Turning at 60 rpm, this shaft carries a prealigner's wafer chuck, brings it vacuum and drains the wafer's charge. Heights are in mm down from the chuck's seat.
- Chuck: socket 30 wide, 6 deep; three M3 screws on a 17 circle; vacuum in the middle.
- Bearing cap, 7.6 to 15: bore 31, passes over the top, no contact.
- Upper bearing, 15 to 25: bore 17.
- Gland, 29 to 71: bore 15.08, gap 0.04 all round. Its vacuum channel is at 50.
- Lower bearing, 73 to 81: bore 12.
- Motor hub, 81 to 104: bore 12, key 3 wide from 84 to 94. An M12 x 1 nut below clamps hub and bearing.
- Encoder, 114 to 133: bore 8, set screw at 130.
- Earthing pin, 2.5 x 6, in the lower end.
- Bearings and hub go on from below.
- Peak torque 0.34 N m; cleanroom; 60 a year.

True running decides this part, because the gland leaves only 0.04 mm. It is turned from 17-4PH, then journals, seal land and encoder seat are ground between centres, so they share one axis. Grooves at the bearing shoulders let the wheel run out. The steel conducts the charge and needs no plating.

Diameters fall from 17 to 15, 12 and 8 mm, so each bearing slides up to its own shoulder. The 15 mm land starts with a taper from 14.2, which leads it into the gland. The head is 29.97 mm wide: it centres the chuck, and the cap still passes.

Vacuum comes in by a 2.5 mm cross hole at the gland's channel and rises through an 8.5 mm bore. The lower centre hole later takes the earthing pin.

Strength is ample. At the keyway a core of 10.2 mm remains, and 16 x 340 / (π x 10.2³) = 1.6 MPa.

The model, in FreeCAD:

```python
"""Spindle.

The solid's origin is the middle of its lower end, and z points up: the chuck's seat is at z = 133.
Constants that end in _Z or _TOP count from the underside of the prealigner's base, 24 below that end.
"""

import math
import FreeCAD as App
import Part
from FreeCAD import Vector

SLIP = 0.03  # comes off a pilot that slides into an H7 bore
BEARING_GRIP = 0.01  # k6 journals
ENCODER_SLIP = 0.01  # g5 seat, so that the scale runs true
EDGE = 0.5  # chamfer on handled edges and lead-ins
DRILL_POINT = 0.3  # length of a 118 degree point, in diameters
PITCH = {3: 0.5}
SCREWS = {
    "Chuck screw": ("ISO4762", 3, 10),
}
THREAD_DEPTH = {  # of blind holes
    "Chuck screw": 6.5,
}
WAFER_Z = 165
CHUCK_T = 8
CHUCK_PCD = 17
UPPER_BEARING = (17, 35, 10)  # 6003-2RS: bore, outside, width
LOWER_BEARING = (12, 28, 8)  # 6001-2RS
UPPER_BEARING_Z, LOWER_BEARING_Z = 132, 76
UPPER_BEARING_TOP = UPPER_BEARING_Z + UPPER_BEARING[2]
LOWER_BEARING_TOP = LOWER_BEARING_Z + LOWER_BEARING[2]
SPINDLE_Z, SPINDLE_TOP = 24, WAFER_Z - CHUCK_T
HEAD_D, HEAD_H, SHOULDER_D = 30, 11, 21
LAND_D, LAND_TOP = 15, UPPER_BEARING_Z - 2  # turns in the gland without touching it
LAND_LEAD_D, LAND_LEAD_L = 14.2, 1.5
TAIL_D, TAIL_FLAT = 8, 0.5
SPINDLE_BORE = 8.5
UNDERCUT, UNDERCUT_W = 0.5, 1.1  # the grinding wheel's run-out at each bearing's shoulder
CENTRE_D, CENTRE_DEPTH, CENTRE_CONE = 2.5, 7.5, 1.2  # 60 degree centres; the cone is so much wider than its hole
CENTRE_SLOPE = math.tan(math.radians(30))
THREAD_PITCH, THREAD_L, RELIEF_D, RELIEF_W = 1, 10, 10.5, 2
KEY_W, KEY_L, KEY_DEPTH, KEY_Z = 3, 10, 1.8, 68  # DIN 6885 A, one size under the shaft's, to leave the hub's nose a wall
NUT_H = 8
PASSAGE_D = 2.5
CHANNEL_Z = 107
BORE_Z = CHANNEL_Z - 2  # end of the spindle's bore
STATOR_H = 14
ROTOR_H = 16
STATOR_Z = 54
ROTOR_Z = STATOR_Z - (ROTOR_H - STATOR_H) / 2
THREAD_Z = ROTOR_Z - NUT_H - THREAD_PITCH
ENCODER_SET_Z = SPINDLE_Z + 3
DOWN = Vector(0, 0, -1)


def polar(radius, angle):
    return radius * math.cos(math.radians(angle)), radius * math.sin(math.radians(angle))


def bolt_circle(pcd, count, start=45):
    return [polar(pcd / 2, start + k * 360 / count) for k in range(count)]


def half_section(points, z0=0):
    """Half the section of a turned piece, from (diameter, height) pairs; z0 becomes its origin."""
    corners = [Vector(d / 2, 0, z - z0) for d, z in points]
    return Part.Face(Part.makePolygon(corners + corners[:1]))


def groove(face_d, root_d, z, width):
    """The four corners of a turned groove, rising."""
    return [(face_d, z - width / 2), (root_d, z - width / 2), (root_d, z + width / 2), (face_d, z + width / 2)]


def undercut(journal_d, shoulder_z):
    return groove(journal_d, journal_d - UNDERCUT, shoulder_z - UNDERCUT_W / 2, UNDERCUT_W)[:3]


def flat_hole(point, d, depth):
    return [Part.makeCylinder(d / 2, depth, point, DOWN)]


def blind_hole(point, d, depth):
    return flat_hole(point, d, depth) + [Part.makeCone(d / 2, 0, DRILL_POINT * d, point + DOWN * depth, DOWN)]


def tapped_hole(point, m, depth):
    return flat_hole(point, m, depth) + blind_hole(point, m - PITCH[m], depth + 3 * PITCH[m])


def screw_hole(point, name):
    return tapped_hole(point, SCREWS[name][1], THREAD_DEPTH[name])


CHUCK_SCREWS = bolt_circle(CHUCK_PCD, 3, 60)

thread, head, tail = LOWER_BEARING[0], HEAD_D - SLIP, TAIL_D - ENCODER_SLIP
upper, lower, hub = UPPER_BEARING[0] + BEARING_GRIP, thread + BEARING_GRIP, thread - SLIP
relief_z, head_z, cone = THREAD_Z + THREAD_L, SPINDLE_TOP - HEAD_H, CENTRE_CONE / 2 / CENTRE_SLOPE
section = half_section([
    (0, SPINDLE_Z + CENTRE_DEPTH + DRILL_POINT * CENTRE_D), (CENTRE_D, SPINDLE_Z + CENTRE_DEPTH), (CENTRE_D, SPINDLE_Z + cone),
    (CENTRE_D + CENTRE_CONE, SPINDLE_Z), (TAIL_D - 2 * EDGE, SPINDLE_Z), (tail, SPINDLE_Z + EDGE), (tail, THREAD_Z),
    (RELIEF_D, THREAD_Z), (thread, THREAD_Z + (thread - RELIEF_D) / 2), (thread, relief_z), (RELIEF_D, relief_z), (RELIEF_D, relief_z + RELIEF_W),
    (hub, relief_z + RELIEF_W), (hub, LOWER_BEARING_Z), (lower, LOWER_BEARING_Z), *undercut(lower, LOWER_BEARING_TOP),
    (LAND_LEAD_D, LOWER_BEARING_TOP), (LAND_D, LOWER_BEARING_TOP + LAND_LEAD_L),  # leads into the gland
    (LAND_D, LAND_TOP), (upper, UPPER_BEARING_Z), *undercut(upper, UPPER_BEARING_TOP),
    (SHOULDER_D, UPPER_BEARING_TOP), (SHOULDER_D, head_z), (head, head_z),
    (head, SPINDLE_TOP - EDGE), (head - 2 * EDGE, SPINDLE_TOP),
    (SPINDLE_BORE + CENTRE_CONE, SPINDLE_TOP), (SPINDLE_BORE, SPINDLE_TOP - cone),
    (SPINDLE_BORE, BORE_Z), (0, BORE_Z - DRILL_POINT * SPINDLE_BORE)], SPINDLE_Z)
spindle = section.revolve(Vector(0, 0, 0), Vector(0, 0, 1), 360)

for x, y in CHUCK_SCREWS:
    for tool in screw_hole(Vector(x, y, SPINDLE_TOP - SPINDLE_Z), "Chuck screw"):
        spindle = spindle.cut(tool)

passage = Part.makeCylinder(PASSAGE_D / 2, 2 * LAND_D, Vector(0, -LAND_D, CHANNEL_Z - SPINDLE_Z), Vector(0, 1, 0))
spindle = spindle.cut(passage)

key_r, key_y, key_z = KEY_W / 2, thread / 2, KEY_Z - SPINDLE_Z
key_low, key_high = key_z - KEY_L / 2, key_z + KEY_L / 2
a = Vector(-key_r, key_y, key_low + key_r)
b = Vector(key_r, key_y, key_low + key_r)
c = Vector(key_r, key_y, key_high - key_r)
d = Vector(-key_r, key_y, key_high - key_r)
keyway = Part.Wire([
    Part.Arc(a, Vector(0, key_y, key_low), b).toShape(),
    Part.LineSegment(b, c).toShape(),
    Part.Arc(c, Vector(0, key_y, key_high), d).toShape(),
    Part.LineSegment(d, a).toShape(),
])
spindle = spindle.cut(Part.Face(keyway).extrude(Vector(0, -KEY_DEPTH, 0)))

# flat for the encoder's set screw
flat = Part.makeBox(TAIL_D, TAIL_D, 2 * (ENCODER_SET_Z - SPINDLE_Z), Vector(-TAIL_D / 2, TAIL_D / 2 - TAIL_FLAT, 0))
spindle = spindle.cut(flat)

result = spindle
Part.show(result)
```
